- Front left foot of a benchtop incubator, which must not tip when its doors stand open.
- Datum: the bench, the cabinet's left face and the door's front face.
- The flat base is 28.5 mm above the bench, from depth 41.5 mm backward. Firm flanges lie on it: at the side up to 25 mm from the left face, in front up to depth 66 mm. The door's latch swings past 28 mm above the bench.
- A plinth strip carries on from this foot, 142.7 mm from the left face. Its top runs from 18 mm high at depth 3.5, through 20 at 36, to 28.5 at 40. The two should look like one piece.
- If the two front feet carry the 48 kg cabinet and 45 kg of samples, each takes 93 x 9.81 / 2 = 456 N.
- Bench-cleaning water and ethanol may reach it.
- 3,000 a year.

To resist tipping, the foot should stand as far forward as the door allows. Its toe runs under the door, and the standing edge is about 4 mm behind the door's face. The toe's top follows the plinth's line.

In plan it is an L, 141.5 x 140 mm, so that it reaches both the side flange and the front flange. Hollows, deep screw posts and a sloping top in one piece suit a moulding, and ABS is strong enough. How it stands ethanol is to be tested.

Solid, it would sink and cool slowly. The part under the base is therefore hollow from above, and the toe from below, with mostly 3 mm walls. The outer sides lean by 3 degrees, so it leaves the mould.

Three posts take the screws. Each head sits 25.5 mm up a bore, under a 3 mm roof. While the cabinet stands level, the posts alone could carry the load: 456 / (3 x 103 mm²) = 1.5 MPa.

If it tilts forward, it stands on the toe's front edge instead and bends the toe. The weakest section is at depth 36, 31.6 mm behind that edge, with a section modulus of about 640 mm³: 456 x 31.6 / 640 = 23 MPa. ABS yields at about 40 MPa, so the toe holds, but with a margin of less than 2.

The part in FreeCAD (millimetres):

```python
"""Left foot. The front foot, with its end of the plinth.

x runs to the right from the cabinet's middle, so the cabinet's left face is at x = -292.5;
y runs backward from the door's front face, and z up from the bench.
"""

import math

import FreeCAD as App
import Part
from FreeCAD import Vector

WIDTH = 585
HALF = WIDTH / 2
PLATE = 1.5
UNDER = 30
FRONT = 40
FOOT = UNDER - PLATE
CLEAR = 4
PLINTH_X, PLINTH_TOP = 150, [(3, 18), (36, 20), (FRONT, FOOT)]
FOOT_WALL = 3
WELLS = [(-276.5, 58), (-276.5, 110), (-175, 55)]


def prism(points, span):
    """A profile of (y, z) points, extruded along x over span."""
    outline = [Vector(span[0], y, z) for y, z in points]
    face = Part.Face(Part.makePolygon(outline + outline[:1]))
    return face.extrude(Vector(span[1] - span[0], 0, 0))


def rounded_rectangle(center, w, h, r):
    x, y = w / 2 - r, h / 2 - r
    arcs = [
        Part.makeCircle(r, center + Vector(dx, dy, 0), Vector(0, 0, 1), start, start + 90)
        for dx, dy, start in [(x, y, 0), (-x, y, 90), (-x, -y, 180), (x, -y, 270)]
    ]
    edges = []
    for i, arc in enumerate(arcs):
        before = arcs[i - 1]
        edges.append(Part.makeLine(before.valueAt(before.LastParameter), arc.valueAt(arc.FirstParameter)))
        edges.append(arc)
    return Part.Wire(edges)


def drafted(center, w, h, r, depth, draft=1):
    """A block of w x h with corners r, which narrows as it rises from center."""
    inset = depth * math.tan(math.radians(draft))
    bottom = rounded_rectangle(center, w, h, r)
    top = rounded_rectangle(center + Vector(0, 0, depth), w - 2 * inset, h - 2 * inset, r - inset)
    return Part.makeLoft([bottom, top], True, True)


def blend(*levels):
    """A ruled solid through outlines, each a list of points."""
    return Part.makeLoft([Part.makePolygon(points + points[:1]) for points in levels], True, True)


def foot_outline(long, short, wide, leg, z, inset=0):
    """An L with its corner at the origin; its sides lean in by 3 degrees toward the bench, the short leg's end by 14."""
    side, end = inset + (FOOT - z) * 0.05, inset + (FOOT - z) * 0.25
    tip = long - (end if long == short else side)
    points = [(side, side), (tip, side), (tip, wide - side), (leg - side, wide - side), (leg - side, short - end), (side, short - end)]
    return [Vector(x, y, z) for x, y in points]


def screw_wells(shape, places):
    places = [Vector(x, y, 0) for x, y in places]
    shape = shape.multiFuse([Part.makeCone(7.5, 7, FOOT, p) for p in places]).removeSplitter()
    for p in places:
        shape = shape.cut(Part.makeCone(4.6, 4.1, FOOT - FOOT_WALL, p))
        shape = shape.cut(Part.makeCylinder(CLEAR / 2, FOOT, p))
    return shape


corner = Vector(1 - HALF, PLINTH_TOP[0][0], 0)
size = (HALF - 1 - PLINTH_X, 140, 67, 30)
foot = blend(*[foot_outline(*size, z) for z in (0, FOOT)]).translated(corner)
foot = foot.cut(prism([*PLINTH_TOP, (PLINTH_TOP[0][0], FOOT)], (-HALF, 0)))
well = blend(*[foot_outline(*size, z, FOOT_WALL) for z in (FOOT_WALL, FOOT)]).translated(corner)
foot = foot.cut(well.cut(prism([(0, 0), (FRONT + 3, 0), (FRONT + 2, FOOT), (0, FOOT)], (-HALF, 0))))
foot = foot.cut(drafted(Vector((1 - HALF - PLINTH_X) / 2, 23, 0), size[0] - 8, 32, 2, 16))
foot = screw_wells(foot, WELLS)

result = foot.removeSplitter()
Part.show(result)
```
